Design the cross wall that parts the wet centrifuge of a bench machine from its electronics and ties the two side frames together. 200 a year.

Datum: x from the centre, z from the bench, y rearward from the wall's rear face.

- Side frames: inner faces at x ±100; M4 screws come from outside at y 11, z 45, 140 and 235.
- Room: frame feet reach z 14; the deck starts at z 292.
- Rear: circuit board on M3 standoffs at (x ±70, z 167 and 257), (0, 190) and (0, 234); motor drive, M3 at x −62 and −22, z 45 and 115; liquid trap, M3 at x 37 and 55, z 126.5.
- Grommets for 20 mm holes at (±56, 274), (−66, 140) and (76, 98); for a 12 mm hole at (0, 34). Their grooves are 2 mm wide.
- Cooling air: at least 1,200 mm² low down.

A wall that carries units on its face and ties two frames needs flat area and two stiff edges. Folded sheet gives both: 2 mm DC01 steel, zinc plated, laser cut and bent twice. The grommets also ask for 2 mm.

The web runs from z 18 to z 290, clear of the frame feet and 2 mm below the deck. Its side flanges turn rearward, 21 mm deep, with outer faces 200 mm apart to meet the frames. Each has three 5.4 mm holes for M4 clinch nuts, so the fitter drives the screws from outside and holds nothing behind.

Six 4.2 mm holes take pressed standoffs for the board. Drive and trap have threads of their own, so they get plain 3.4 mm holes, with screws from the front.

Four slots of 70 × 5 mm, between z 29 and 61, pass the air: 4 × 345 = 1,378 mm². The holes for leads are cut in the same laser run.

The model, in CadQuery:

```python
"""Bulkhead."""

import cadquery as cq

CLEAR = {3: 3.4, 4: 4.5, 5: 5.5, 6: 6.6}  # clearance holes
CLINCH = {3: (4.2, 6.3, 1.5), 4: (5.4, 7.9, 2), 6: (8.7, 11, 4)}  # hole, body, height
SHEET, BEND_R = 2, 2
UPRIGHT_X = 102  # outer face
SEAM_STUB = 2  # straight between a web's edge and its bend
BULKHEAD_Y, BULKHEAD_SCREW_Y, BULKHEAD_SCREW_Z = 150, 161, (45, 140, 235)
AIR_Z = 119.5
TRAP_X, TRAP_SCREWS = 46, (-9, 9)
DRIVE_AT, DRIVE_SCREWS = (-42, 80), [(a, b) for a in (-20, 20) for b in (-35, 35)]
AIR_HOLE, DRAIN_HOLE, MOTOR_LEAD_HOLE = (-66, 140), (76, 98), (0, 34)  # x, z in the bulkhead
LEAD_HOLES = [(56, 274), (-56, 274), AIR_HOLE, DRAIN_HOLE]
GROMMET, SMALL_GROMMET = (20, 15, 25), (12, 8, 16)  # hole, bore, flange
BOARD_Z = 212
BOARD_SCREWS = [(a, b) for a in (-70, 70) for b in (-45, 45)] + [(0, -22), (0, 22)]


def fold(x, z0, z1, height, t=SHEET, r=BEND_R):
    """A square flange on the web's edge at x, from z0 to z1, folded to the rear."""
    s = SEAM_STUB
    return (
        cq.Workplane("XY", origin=(x, 0, z0))
        .moveTo(0, 0)
        .lineTo(0, -t)
        .lineTo(s, -t)
        .tangentArcPoint((s + r + t, r), relative=False)
        .lineTo(s + r + t, height - t)
        .lineTo(s + r, height - t)
        .lineTo(s + r, r)
        .tangentArcPoint((s, 0), relative=False)
        .close()
        .extrude(z1 - z0)
    )


FOLDED = SEAM_STUB + BEND_R + SHEET  # from a web's edge to its flange's outer face


def about(centre, spots):
    return [(centre[0] + a, centre[1] + b) for a, b in spots]


BOARD_SPOTS = about((0, BOARD_Z), BOARD_SCREWS)
TRAP_SPOTS = [(TRAP_X + x, AIR_Z + 7) for x in TRAP_SCREWS]

half = UPRIGHT_X - SHEET - FOLDED
web = (
    cq.Workplane("XZ")
    .center(0, 154)
    .rect(2 * half, 272)
    .extrude(SHEET)
    .edges("|Y")
    .fillet(2)
)
holes = (
    cq.Workplane("XZ")
    .pushPoints(BOARD_SPOTS)
    .circle(CLINCH[3][0] / 2)
    .pushPoints(about(DRIVE_AT, DRIVE_SCREWS) + TRAP_SPOTS)
    .circle(CLEAR[3] / 2)
    .pushPoints(LEAD_HOLES)
    .circle(GROMMET[0] / 2)
    .pushPoints([MOTOR_LEAD_HOLE])
    .circle(SMALL_GROMMET[0] / 2)
    .extrude(SHEET)
)
slots = (
    cq.Workplane("XZ")
    .center(50, 45)
    .rarray(1, 9, 1, 4)
    .slot2D(70, 5)  # cooling air
    .extrude(SHEET)
)
flange = fold(half, 26, 252, 21)
screw_holes = (
    cq.Workplane("YZ", origin=(-UPRIGHT_X, 0, 0))
    .pushPoints([(BULKHEAD_SCREW_Y - BULKHEAD_Y, z) for z in BULKHEAD_SCREW_Z])
    .circle(CLINCH[4][0] / 2)
    .extrude(2 * UPRIGHT_X)
)

result = (
    web.cut(holes)
    .cut(slots)
    .union(flange)
    .union(flange.mirror("YZ"))
    .cut(screw_holes)
)
```
